A show figure stands on a low steel frame in exhibition halls. This piece is the frame's foot at each corner, and the place where it can be held to the floor.

- Sits under a side rail of 50 mm square steel tube, at the end of the frame.
- Takes one M12 floor anchor outside the rail. Its 24 mm washer must clear the rail's outer face.
- Without anchors, the figure may be leaned on until it almost tips. The floor then pushes up with 0.9 kN at the piece's outermost edge.
- At most 10 mm between rail and floor, because loose ground cover hides the frame.
- At most 150 mm beyond the rail's outer face.
- Dusty indoor floors, often moved.
- 120 a year.

The tipping case sets the thickness. The pad is 110 mm long: 50 under the rail, 54 outside it and 6 inside. The edge load bends it at the rail's face with 0.9 kN x 54 mm = 49 N m. A section 70 mm wide and 6 mm thick has 420 mm³, so the stress is 116 MPa, half the yield of S235.

The 14 mm hole lies 24 mm from the outer end. That puts its centre 30 mm from the rail and leaves 18 mm between washer and tube for a socket. The 54 mm reach also widens the figure's stance.

It is a flat piece with one hole, so it is laser-cut from S235 plate, which welds to the rail. Corners are rounded to 10 mm, since they stick out where people carry the frame.

CAD program (FreeCAD, mm):

```python
"""Anchor pad. It stands on the floor at z = 0; x points outward from the middle of the pad, and the rail's outer face is at x = 1."""

import FreeCAD as App
import Part
from FreeCAD import Vector

THICK = 6
PAD, ANCHOR_HOLE = (110, 70), 14  # for M12 floor anchors

radius = 10

pad = Part.makeBox(PAD[0], PAD[1], THICK, Vector(-PAD[0] / 2, -PAD[1] / 2, 0))
upright = [
    e for e in pad.Edges
    if abs(e.Vertexes[0].X - e.Vertexes[1].X) < 1e-6 and abs(e.Vertexes[0].Y - e.Vertexes[1].Y) < 1e-6
]
pad = pad.makeFillet(radius, upright)

hole = Part.makeCylinder(ANCHOR_HOLE / 2, THICK + 2, Vector(PAD[0] / 2 - 24, 0, -1))

result = pad.cut(hole)
Part.show(result)
```
